- Stands between the cells and the electronics of a battery module, and stops the cells when the module is knocked endwise.
- Millimetres; x from the inboard side, y from the front, z from mid-height. Cells' side at y 480.
- Cell holders: tongues 12×1.8, z −11, x 54.2/121.5/130.3/197.6; barriers 0.8, x 49.8/125.9/202. Struts at z −27, x 59/117/135/193, push rearward, 5.7 kN in all in a shock.
- Floor stops at y 493.6, x 59/126/193: flat for 15.6, from 0.2 to 1.2 above the floor.
- Case inside: x 1–208, z ±30.2; a step fills x below 17 up to z −25.2; tray sides reach z −9. M3 holes at y 487.5: top x 62/168, sides z 8, floor x 36/180.
- Cables cross above mid-height, near x 28–56, 100–128 and 165–200. One loom is tied at (22, −8).
- Cooling air leaves the cells at x 53–122 and 129–199.
- 8,000 a year.

Cables and air need large openings in this wall, yet it has to hold back 5.7 kN. The two jobs are kept apart: about half the web is holes, and the load goes into the bottom bend.

It is a pan of 1 mm galvanised steel, stamped with flanges 13.5 mm deep. The struts press 3 mm above the floor, so the foot flange takes the thrust edge-on and passes it to the three stops, 0.1 mm behind it. Two of the four struts press at the middle stop, so it takes half the thrust, 2,850 N. Its contact is 15.6 x 0.8 mm = 12.5 mm², which gives 2,850 / 12.5 = 228 MPa; the outer stops see half of that. The steel yields at roughly 250 MPa, so the middle contact holds with only about a tenth to spare.

Three windows of 60 x 24 mm let the cables through above mid-height. Their corners are rounded to 3 mm, so that an edging strip can follow them. Below, two windows 17 mm high and 53 and 52 mm wide lie behind the two cell blocks and take their air.

Seven slots locate holders and barriers. Six tapped collars take the case's screws, and one lanced bridge holds a cable tie.

CAD program (CadQuery, mm):

```python
"""Middle wall."""

import cadquery as cq

LEFT, RIGHT, REAR, DOWN, UP = (-1, 0, 0), (1, 0, 0), (0, 1, 0), (0, 0, -1), (0, 0, 1)
FLANGE = 13.5
MODULE_W, MODULE_H = 209, 62.4
CASE = 1
TOP = MODULE_H / 2
INSIDE = TOP - CASE
REBATE_W, REBATE_H = 12, 5  # the step along the case's inboard bottom edge; its flank slopes at 45 degrees
MIDDLE_WALL_Y = 480
WALL_EAR_Z, WALL_HEAD_X, WALL_FOOT_X = (-7, 26), (3 * CASE, MODULE_W - 3 * CASE), (20, MODULE_W - 3 * CASE)  # their flanges
AIR_WINDOW_XS, AIR_WINDOW_Z = ((62, 115), (138, 190)), (-23, -6)  # in the middle wall
PASSAGE_XS = (37, 102, 173)
PASSAGE_Z = 12
PASSAGE_SIZE = (60, 24)
PASSAGE_R = 3
CELL_L = 65.5
HOLDER_T = 1.8
BARRIER_T = 0.8
BLOCK_GAP = 7
BLOCK_W = CELL_L + 2 * HOLDER_T
BLOCK_PITCH = BLOCK_W + BLOCK_GAP
BLOCK_XS = [53.3 + BLOCK_PITCH * k for k in range(2)]
BARRIER_XS = [BLOCK_XS[0] - BLOCK_GAP / 2 + BLOCK_PITCH * k for k in range(3)]
ARM_Z = 11
TONGUE_W = 12
MIDDLE_WALL_TIE_AT = (22, -8)
COLLAR_H = {2: 0.8, 3: 1.1}  # by thread size
BRIDGE_L, BRIDGE_W, BRIDGE_H = 18, 4, 3  # for cable ties 2.5 wide
LID_SCREW_XS, FLOOR_SCREW_XS = (62, 168), (36, 180)
WALL_SCREW_Y, WALL_SCREW_Z = MIDDLE_WALL_Y + 7.5, 8


def spot(x, y, z, out):
    """A workplane whose z axis points out of a face, toward the head of a fastener."""
    return cq.Workplane(cq.Plane((x, y, z), REAR if out[0] else RIGHT, out))


def span(pair):
    return pair[1] - pair[0]


def about(centre, size):
    return (centre - size / 2, centre + size / 2)


MIDDLE_LID_SCREWS = [spot(x, WALL_SCREW_Y, TOP, UP) for x in LID_SCREW_XS] + [
    spot(x, WALL_SCREW_Y, WALL_SCREW_Z, out) for x, out in ((0, LEFT), (MODULE_W, RIGHT))
]
MIDDLE_FLOOR_SCREWS = [spot(x, WALL_SCREW_Y, -TOP, DOWN) for x in FLOOR_SCREW_XS]


def block(xs, ys, zs):
    return cq.Workplane("XY").box(span(xs), span(ys), span(zs), centered=False).translate((xs[0], ys[0], zs[0]))


def collars(body, spots, under, t, d=3):
    """Extruded and tapped collars, in a sheet that lies so far under the spots."""
    for place in spots:
        end = place.workplane(offset=-under - t - COLLAR_H[d])
        body = body.union(end.circle((d + t) / 2).extrude(COLLAR_H[d]))
        body = body.cut(end.circle(d / 2).extrude(COLLAR_H[d] + t))
    return body


def flange(xs, y, end, side):
    """Half of the wall with its head (side 1) or foot (side -1) bent back to end."""
    bend = 2 * CASE
    return (
        cq.Workplane("YZ", origin=(xs[0], 0, 0))
        .moveTo(end, side * INSIDE)
        .lineTo(y + bend, side * INSIDE)
        .tangentArcPoint((y, side * (INSIDE - bend)), relative=False)
        .lineTo(y, 0)
        .lineTo(y + CASE, 0)
        .lineTo(y + CASE, side * (INSIDE - bend))
        .tangentArcPoint((y + bend, side * (INSIDE - CASE)), relative=False)
        .lineTo(end, side * (INSIDE - CASE))
        .close()
        .extrude(span(xs))
    )


def ears(y, end):
    """The wall's middle band with both of its ends bent back to end."""
    outer = block((CASE, MODULE_W - CASE), (y, end), WALL_EAR_Z).edges("|Z and <Y").fillet(2 * CASE)
    inner = block((2 * CASE, MODULE_W - 2 * CASE), (y + CASE, end + CASE), WALL_EAR_Z).edges("|Z and <Y").fillet(CASE)
    return outer.cut(inner)


def bridge(body, x, y, z, t, length=BRIDGE_L, width=BRIDGE_W, height=BRIDGE_H):
    """A strap lanced up from the sheet: a cable tie goes under it."""
    half = length / 2
    arch = [(-half, 0), (height - half, height), (half - height, height), (half, 0)]
    strap = (
        cq.Workplane("XY", origin=(x, y, z))
        .polyline([(u, t - v) for u, v in arch] + [(u, -v) for u, v in arch[::-1]])
        .close()
        .extrude(width / 2, both=True)
    )
    return body.cut(block(about(x, length), (y, y + t), about(z, width))).union(strap)


def wall_pan(y, end):
    """A cross wall with its outer face at y and four flanges that reach to end."""
    return (
        block((3 * CASE, MODULE_W - 3 * CASE), (y, y + CASE), about(0, 2 * INSIDE - 4 * CASE))
        .cut(block((0, REBATE_W + REBATE_H), (y, end), (-TOP, REBATE_H - INSIDE + 0.4)))
        .union(flange(WALL_HEAD_X, y, end, 1))
        .union(flange(WALL_FOOT_X, y, end, -1))
        .union(ears(y, end))
    )


def tongue_slots(z):
    """Slots in a cross wall for the cell holders and barriers."""
    holders = [about(x + w, HOLDER_T + 0.3) for x in BLOCK_XS for w in (HOLDER_T / 2, BLOCK_W - HOLDER_T / 2)]
    return [(xs, about(z, TONGUE_W + 0.3)) for xs in holders + [about(x, BARRIER_T + 0.3) for x in BARRIER_XS]]


wall = wall_pan(MIDDLE_WALL_Y, MIDDLE_WALL_Y + FLANGE)
sheet = (MIDDLE_WALL_Y, MIDDLE_WALL_Y + CASE)
windows = [(about(x, PASSAGE_SIZE[0]), about(PASSAGE_Z, PASSAGE_SIZE[1])) for x in PASSAGE_XS] + [(xs, AIR_WINDOW_Z) for xs in AIR_WINDOW_XS]
for xs, zs in windows:
    wall = wall.cut(block(xs, sheet, zs).edges("|Y").fillet(PASSAGE_R))
for xs, zs in tongue_slots(-ARM_Z):
    wall = wall.cut(block(xs, sheet, zs))
wall = collars(wall, MIDDLE_LID_SCREWS + MIDDLE_FLOOR_SCREWS, CASE, CASE)
wall = bridge(wall, MIDDLE_WALL_TIE_AT[0], MIDDLE_WALL_Y, MIDDLE_WALL_TIE_AT[1], CASE)

result = wall
```
